- One of two equal halves of a ring that hides the screws round a robot joint. It must come off without taking the joint apart.
- Datum: joint axis; z = 0 at the front end of the fixed drive housing's Ø86 body, plus toward the link that turns. A Ø72 snout runs on inside that link to z 7.8.
- Housing: Ø86, bare from z −7.5 to 0. Behind that, a collar Ø90.6 to −9.5.
- Fixed neck: Ø91 from z −9.5 to a Ø94 shoulder at −31. Flush screws at −15.5.
- Turning neck: Ø91 from z 0.5 to 11, where its Ø94 skin begins. Flush screws at 5.5. The ring must not touch it.
- The outside is to lie flush with both skins.
- It carries no load from the arm. Hands touch it, and it is wiped daily.
- Two joints a product, 6,000 halves a year.

Between the Ø91 necks and the Ø94 skin there is 1.5 mm, too little for any screw. The bare Ø86 housing is the one place with more room, so the ring grips there, on a land 6 mm wide and 4 mm thick. An M1.6 screw lies across the joint in that land. Each half has one screw hole and one thread, so one part serves for both. The head's counterbore runs out through the surface in a mouth about 15 mm long and 3.6 mm wide. A plain round counterbore would leave an edge down to 19° beside the head, where hands and cloths pass, and rounding that by 0.2 mm would take up to 0.7 mm off it. So the counterbore is milled straight out through the surface, and no edge of its mouth is sharper than 90°. After turning and milling, the halves are tumbled until these edges are rounded by 0.2 mm, and then anodised.

Over the turning neck the bore is Ø92, 0.5 mm clear all round. Over the fixed neck it is Ø91.5. The front edge stops 0.5 mm short of the turning skin.

A ring cut in two after turning would lose the saw's width. I saw halves from half-round 6061 extrusion, screw them together on 0.4 mm shims and turn them as a ring. Without the shims, the gap lets the screws pull tight. Anodising stands up to wiping.

CAD program (CadQuery, mm):

```python
"""Large band half."""

import cadquery as cq

PITCH = 0.35
CLEAR = 1.8
COLLAR, BAND_FRONT = 2, 11  # the housing's stop collar, where the next link's skin begins
NECK, BODY, NECK_END = 91, 86, -9.5
SKIN, BAND = 94, 42
BAND_GAP, BAND_SPLIT = 0.5, 0.4  # to the cast faces of the link that turns; the pinch gap
BAND_SCREW, BAND_SEAT, BAND_SCREW_IN, BAND_HEAD, BAND_THREAD = 1.6, 3, 1.8, 3.6, 3.5
CHAMFER = 0.3

REAR = BAND_FRONT - BAND
SCREW_X, SCREW_Z = SKIN / 2 - BAND_SCREW_IN, REAR + 27


def band_profile():
    """The band clears both necks, and grips the housing between them."""
    front = BAND_FRONT - BAND_GAP
    waist = NECK_END + COLLAR + BAND_GAP
    skin, grip = SKIN / 2, BODY / 2
    behind, ahead = (NECK + BAND_GAP) / 2, NECK / 2 + BAND_GAP
    return [
        (skin - CHAMFER, front), (skin, front - CHAMFER),
        (skin, REAR + CHAMFER), (skin - CHAMFER, REAR),
        (behind + CHAMFER, REAR), (behind, REAR + CHAMFER),
        (behind, waist), (grip, waist),
        (grip, -1), (ahead, -1), (ahead, front)]


def tapped(place, d, depth):
    """Blind threads; the drill goes two pitches further."""
    thread = cq.Workplane("XZ", origin=place).circle(d / 2).extrude(-depth)
    drill = cq.Workplane("XZ", origin=place).circle((d - PITCH) / 2).extrude(-(depth + 2 * PITCH))
    return thread.union(drill)


def make_band_half():
    half_space = (
        cq.Workplane("XY")
        .box(SKIN + 10, SKIN, 100, centered=(True, False, True))
        .translate((0, BAND_SPLIT / 2, 0))
    )
    band = (
        cq.Workplane("XZ")
        .polyline(band_profile()).close()
        .revolve(360, (0, 0), (0, 1))
        .intersect(half_space)
    )
    seat = (SCREW_X, BAND_SEAT, SCREW_Z)
    band = band.cut(cq.Workplane("XZ", origin=seat).circle(CLEAR / 2).extrude(BAND_SEAT))
    # The head's room is open straight out, so its mouth has no edge under 90 degrees; tumbling rounds them by 0.2.
    head_room = (
        cq.Workplane("XZ", origin=seat)
        .center(BAND_HEAD, 0)
        .slot2D(3 * BAND_HEAD, BAND_HEAD)
        .extrude(-20)
    )
    band = band.cut(head_room)
    return band.cut(tapped((-SCREW_X, BAND_SPLIT / 2, SCREW_Z), BAND_SCREW, BAND_THREAD))


result = make_band_half()
```
